The two beams of a gantry are joined at one end by this piece, which also fixes them to the portal. Measure from its centre: x along the beams toward mid span, y across.

- Beams: tubes 100 mm wide, with middles at y = ±330. They end at x = -100 and stand on top of this piece.
- Underneath: a flat steel saddle, 20 mm thick, from x = -180 to +120 and y = -465 to +465. The piece must stay within it. Its holes will be made to suit.
- Loads: 6.2 kN down, and 1 kN along x when carriages brake.
- The beams come off for transport and must go back to the same place.
- The fixings must be reached from above with the beams in place.
- Quantity: 60 a year.

The beams stand directly over the saddle, so the load passes straight down and the plate hardly bends. Its job is to hold the beams 660 mm apart and clamp them. S235 plate 12 mm thick, 220 x 880 mm, does that and welds well to the tubes.

Eight M16 bolts go in rows at y = ±205 and ±410, so each beam is clamped on both sides. At 410 mm a 40 mm heavy washer clears the beam's side by 10 mm, and a spanner comes in from above. The 17.5 mm holes leave room to line the frame up.

That play can't bring the beams back to the same place, so two 12 mm dowels do. They sit on the middle line at x = ±78.

Outline and bolt holes are laser cut. The dowel holes are reamed through plate and saddle together, once the beams are aligned.

The part in build123d (millimetres):

```python
"""Beam foot."""

from build123d import *

FOOT_L = 220
FOOT_W = 880
FOOT_T = 12
FOOT_BOLTS = [(x, y) for x in (-78, 78) for y in (-410, -205, 205, 410)]
FOOT_DOWELS = [(-78, 0), (78, 0)]
CLEAR = {4: 4.5, 5: 5.5, 6: 6.6, 8: 9, 10: 11, 12: 13.5, 16: 17.5}


def level(z):
    return Plane.XY.offset(z)


def rod(d, z0, z1, spots=((0, 0),), plane=Plane.XY, mode=Mode.ADD):
    with Locations(*(plane.location * Pos(x, y, min(z0, z1)) for x, y in spots)):
        Cylinder(d / 2, abs(z1 - z0), align=(Align.CENTER, Align.CENTER, Align.MIN), mode=mode)


def holes(plane, spots, d, depth):
    rod(d, -depth, 0, spots, plane, Mode.SUBTRACT)


def plate(length, width, thickness, corner=3):
    extrude(rounded(length, width, corner), thickness)


def rounded(length, width, corner, at=(0, 0)):
    with BuildSketch() as outline:
        with Locations(at):
            RectangleRounded(length, width, corner)
    return outline.sketch


with BuildPart() as p:
    plate(FOOT_L, FOOT_W, FOOT_T, 10)
    holes(level(FOOT_T), FOOT_BOLTS, CLEAR[16], FOOT_T)
    holes(level(FOOT_T), FOOT_DOWELS, 12, FOOT_T)

result = p.part
```
